- If the truck's battery fails, a mechanic opens this screw to let the forks down. Otherwise it stays shut for years.
- Datum: the outer face of the block's boss, z outward.
- The bore, from its mouth: M10x1 thread to z = −11; 7 mm, reamed, from z = −14.7 to −22; then 6.8 mm to a steel seat at z = −29 with a 2.5 mm hole.
- Oil at up to 200 bar fills the space above the seat and must not get out past the thread, even with the screw open.
- A fixed pin of 2 mm crosses the bore at z = −12.5, its axis 3.1 mm off the screw's. It must keep the screw from being taken out.
- An M10x1 locknut, 5 mm high, secures the shut position on the boss.
- Worked with an ordinary spanner. 3,000 a year.

The screw needs a hard-wearing point and a slim waist, so it is turned from 42CrMo4 and blackened.

A 60 degree point closes the 2.5 mm hole. Behind it, a 6.94 mm land carries an O-ring 4.5 x 1.5 in the reamed bore. Pressure on the ring between O-ring and seat pushes the screw out with 34 mm² × 20 MPa, about 670 N, and the thread takes that.

The cross pin runs in a waist 4 mm thick, from z = −15 to −9.5. When the screw has risen 1.5 mm, the land meets the pin. That is 1.5 turns, enough to open the hole, and the O-ring is still in its bore. The waist carries the 670 N at 53 MPa.

The head is a milled hexagon of 8 mm. Its corners measure 9.2 mm, more than the 8.9 mm inside the locknut's thread, so the nut goes on from the point's end and cannot get lost.

The model, in CadQuery:

```python
"""Lowering screw."""

from math import cos, radians, tan
import cadquery as cq

NEEDLE_DEPTH = 29
NEEDLE_THREAD = 9.5
NEEDLE_HOLE = 2.5
LEAD = tan(radians(60))
NEEDLE_OUT = [*[(r, (r - NEEDLE_HOLE / 2) * LEAD - NEEDLE_DEPTH) for r in (0.6, 2.5)], (2.5, -21), (3.47, -19.5),
              (3.47, -NEEDLE_THREAD), (4.4, -NEEDLE_THREAD), (5, 0.5 - NEEDLE_THREAD), (5, 14), (4.75, 14.5), (4.75, 16.5), (4.25, 17)]
NEEDLE_GROOVE, NEEDLE_WAIST, NEEDLE_NECK, NEEDLE_AF = (-18.5, -16.5, 4.6), (-15, -NEEDLE_THREAD, 4), (7.5, 14, 6), 8


def turned(outline, grooves=()):
    """A solid of revolution about Z, closed to the axis at both ends of its outline."""
    piece = (
        cq.Workplane("XZ")
        .polyline([(0, outline[0][1]), *outline, (0, outline[-1][1])])
        .close()
        .revolve(360, (0, 0, 0), (0, 1, 0))
    )
    for start, end, root in grooves:
        ring = cq.Workplane("XY", origin=(0, 0, start)).circle(2 * root).circle(root / 2).extrude(end - start)
        piece = piece.cut(ring)
    return piece


head, top = NEEDLE_NECK[1], NEEDLE_OUT[-1][1]
flats = (
    cq.Workplane("XY", origin=(0, 0, head))
    .circle(NEEDLE_AF)
    .polygon(6, NEEDLE_AF / cos(radians(30)))
    .extrude(top - head)
)
screw = turned(NEEDLE_OUT, [NEEDLE_GROOVE, NEEDLE_WAIST, NEEDLE_NECK]).cut(flats)

result = screw
```
